A 700 mm humanoid exhibit figure needs a forearm and hand in one for its open side, with four fingers, a thumb and a natural curl. It hangs from a flat bracket web 2 mm thick, whose underside is 24 mm below the elbow axis, by two 2.9 × 9.5 mm tapping screws that come down through the web 8 mm to each side of the middle. The hand may have to show a 50 g object at 128 mm below the axis, and the elbow drive gives at most 0.6 N m in use. Visitors can touch it; 20 are made a year, and its weight counts against the drives.

Fingers, thumb and curl make a shape with undercuts from every side, at 20 a year. Printing in nylon powder needs no supports and no mould, and PA12 is tough enough to be knocked by visitors.

The body is solid and slender. At the slimmest part of the forearm it is still about 13 × 22 mm, where even the drive's full 0.6 N m gives only about 1 MPa, so there was no need for more material.

The top is a flat of 26 × 24 mm that bears on the web. Two 2.3 mm pilot holes, 10 mm deep, take the 7.5 mm of screw that passes the web, so the screws cut their own threads.

Three slits of 1.2 mm from the knuckles down part the palm into four fingers, wide enough to be cleared of powder. The middle fingers' tips curl on a 15 mm radius and are 4 mm thick. The surface is sanded and painted, as raw powder print is rough to the touch.

CAD program (CadQuery, mm):

```python
"""Left hand."""

import math
import cadquery as cq

ELBOW_WEB = 24
HAND_SCREW_X = 8
LEFT_HAND_ROWS = [(-158, 0, 6, -10, 10, 3, 3), (-142, -1, 10, -16, 16, 3, 3), (-120, -2, 13, -18, 18, 3, 3), (-98, 1, 13, -13, 13, 3, 3), (-70, 0, 13, -11, 11, 4, 4), (-52, -1, 13, -11, 11, 4, 4), (-37, -11, 13, -12, 12, 5, 5), (-24, -13, 13, -12, 12, 5, 5)]
LEFT_THUMB_ROWS = [(-138, -8, -1, -18, -10, 2, 2), (-120, -10, 0, -21, -11, 2, 2), (-108, -4, 6, -17, -7, 2, 2), (-98, 3, 10, -9, -2, 2, 2)]
KNUCKLE_Z = -128
FINGER_PITCH = 9
FINGER_GAP = 1.2
CURL_R = 15
CURL_T = 4
CURL_W = 15
LEFT_CURL_AT = (-12, -158)
PILOT = 2.3


def polar(r, angle, at=(0, 0)):
    return at[0] + r * math.cos(math.radians(angle)), at[1] + r * math.sin(math.radians(angle))


def section(z, x0, x1, y0, y1, front, back):
    """A smooth level outline, from an ellipse to nearly square."""
    def point(t):
        c, s, n = math.cos(t), math.sin(t), back if math.sin(t) > 0 else front
        r = (abs(c) ** n + abs(s) ** n) ** (-1 / n)
        return cq.Vector((x0 + x1 + (x1 - x0) * r * c) / 2, (y0 + y1 + (y1 - y0) * r * s) / 2, z)
    count = 16 if max(front, back) < 2.5 else 32
    points = [point(2 * math.pi * k / count) for k in range(count)]
    return cq.Wire.assembleEdges([cq.Edge.makeSpline(points, periodic=True, parameters=list(range(count + 1)))])


def even(rows, count):
    """Rows at even steps, on curves that pass through the given ones and never overshoot them."""
    steps = [math.hypot(b[0] - a[0], max(abs(v - u) for u, v in zip(a[1:5], b[1:5]))) for a, b in zip(rows, rows[1:])]
    rates = [[(v - u) / h for u, v in zip(a, b)] for a, b, h in zip(rows, rows[1:], steps)]
    slopes = [rates[0], *([2 * p * q / (p + q) if p * q > 0 else 0 for p, q in zip(a, b)] for a, b in zip(rates, rates[1:])), rates[-1]]
    run, out = [0], []
    for step in steps:
        run.append(run[-1] + step)
    for i in range(count):
        s = run[-1] * i / (count - 1)
        k = min(sum(r <= s for r in run) - 1, len(steps) - 1)
        t, h = (s - run[k]) / steps[k], steps[k]
        out.append([(1 + 2 * t) * (1 - t) ** 2 * a + t * (1 - t) ** 2 * h * p + t * t * (3 - 2 * t) * b + t * t * (t - 1) * h * q for a, b, p, q in zip(rows[k], rows[k + 1], slopes[k], slopes[k + 1])])
    return out


def closing(row, inner, depth):
    """Rows that round off the end of a skin over that depth in a dome."""
    out = []
    for angle in range(84, -1, -14):
        f, rise = math.cos(math.radians(angle)), math.sin(math.radians(angle))
        z = row[0] + depth * (1 - rise)
        x0, x1, y0, y1 = (u + (v - u) * (z - row[0]) / (inner[0] - row[0]) for u, v in zip(row[1:5], inner[1:5]))
        dx, dy = (x1 - x0) / 2, (y1 - y0) / 2
        out.append((z, x0 + dx * (1 - f), x1 - dx * (1 - f), y0 + dy * (1 - f), y1 - dy * (1 - f), *row[5:]))
    return out


def skin(rows, bottom, count):
    """A smooth body through the rows, its lower end rounded over bottom."""
    rows = closing(rows[0], rows[1], bottom) + rows[1:]
    return cq.Workplane(obj=cq.Solid.makeLoft([section(*row) for row in even(rows, count)]))


def curl(at, start=-85, end=10):
    """The curled fingers: an arc with round ends, and a straight piece up into the hand."""
    inner, outer, middle = CURL_R - CURL_T / 2, CURL_R + CURL_T / 2, (start + end) / 2
    arc = (
        cq.Workplane("XZ")
        .moveTo(*polar(outer, start, at))
        .threePointArc(polar(outer, middle, at), polar(outer, end, at))
        .threePointArc(polar(CURL_T / 2, end + 90, polar(CURL_R, end, at)), polar(inner, end, at))
        .threePointArc(polar(inner, middle, at), polar(inner, start, at))
        .threePointArc(polar(CURL_T / 2, start - 90, polar(CURL_R, start, at)), polar(outer, start, at))
        .close()
        .extrude(CURL_W / 2, both=True)
    )
    x, z = polar(CURL_R, 0, at)
    straight = (
        cq.Workplane("XZ")
        .center(x, z + CURL_R / 2)
        .rect(CURL_T - 0.5, CURL_R)
        .extrude(CURL_W / 2, both=True)
    )
    return arc.union(straight)


def hand(rows, thumb, curl_at):
    gaps = (
        cq.Workplane("YZ", origin=(0, 0, KNUCKLE_Z - 25))
        .rarray(FINGER_PITCH, 1, 3, 1)
        .rect(FINGER_GAP, 50)
        .extrude(50, both=True)
        .edges("|X")
        .fillet(0.5)
    )
    return (
        skin(rows, bottom=7, count=26)
        .union(curl(curl_at))
        .cut(gaps)
        .union(skin(thumb, bottom=5, count=16))
    )


screw_holes = (
    cq.Workplane("XY", origin=(0, 0, -ELBOW_WEB))
    .pushPoints([(-HAND_SCREW_X, 0), (HAND_SCREW_X, 0)])
    .circle(PILOT / 2)
    .extrude(-10)
)

result = hand(LEFT_HAND_ROWS, LEFT_THUMB_ROWS, LEFT_CURL_AT).cut(screw_holes)
```
